In a powered hand an aluminium plate slides over an aluminium frame and pulls the fingers shut. Near the fingers it needs something to slide on.

What is fixed:
- The frame has a 3.0 mm hole there, 4 mm deep, square to its face.
- The plate's hard-anodised underside passes 1.0 mm above that face.
- Stroke: 9 mm, straight, toward and away from the fingers. With the hand wide open, the plate's edge stands 0.4 mm beyond the hole's centre, so that less than half of the pad is covered.
- A slot in the plate runs past, its edge 4.35 mm to one side of the hole's centre. The pad must not reach it.
- The fingers' links press the plate toward the frame with up to 70 N as the hand grips.
- Life: 225,000 strokes, with a little grease and no access for service.

Needed: 300 a year.

A button in the hole is enough. The head is 6 mm across, so it stays 1.35 mm short of the slot and its edge cannot catch. Over the whole face 70 N makes 70 / 28 mm² = 2.5 MPa, and over twice that when the hand is wide open, which is still light for greased bronze on hard anodising.

The head is 0.95 mm high. That leaves the plate 0.05 mm to run free, and supports it as soon as the links press.

The shank is 3.02 mm in diameter, a press fit that needs no screw in the sliding face. It is 3 mm long in a hole of 4 mm, so the head seats before the shank touches bottom, and its end is tapered to start straight.

Phosphor bronze wears slowly and keeps aluminium from rubbing on aluminium. The whole piece is turned from bar.

The part in FreeCAD (millimetres):

```python
"""Slide pad."""

import FreeCAD as App
import Part
from FreeCAD import Vector

PIN_FIT = 0.02  # a hole under the pin that is pressed into it
CHASSIS_Y = (4, 7)
PLATE_Y = (8, 10.5, 13.5)


def turned(profile):
    """Revolves a profile of (diameter, z) about an upright axis."""
    points = [Vector(d / 2, 0, z) for d, z in profile]
    section = Part.Face(Part.makePolygon(points + points[:1]))
    return section.revolve(Vector(0, 0, 0), Vector(0, 0, 1), 360)


PAD_BUTTON = [(0, -3), (2.6, -3), (3 + PIN_FIT, -2.7), (3 + PIN_FIT, 0), (6, 0), (6, PLATE_Y[0] - CHASSIS_Y[1] - 0.05), (0, PLATE_Y[0] - CHASSIS_Y[1] - 0.05)]

button = turned(PAD_BUTTON)

result = button
Part.show(result)
```
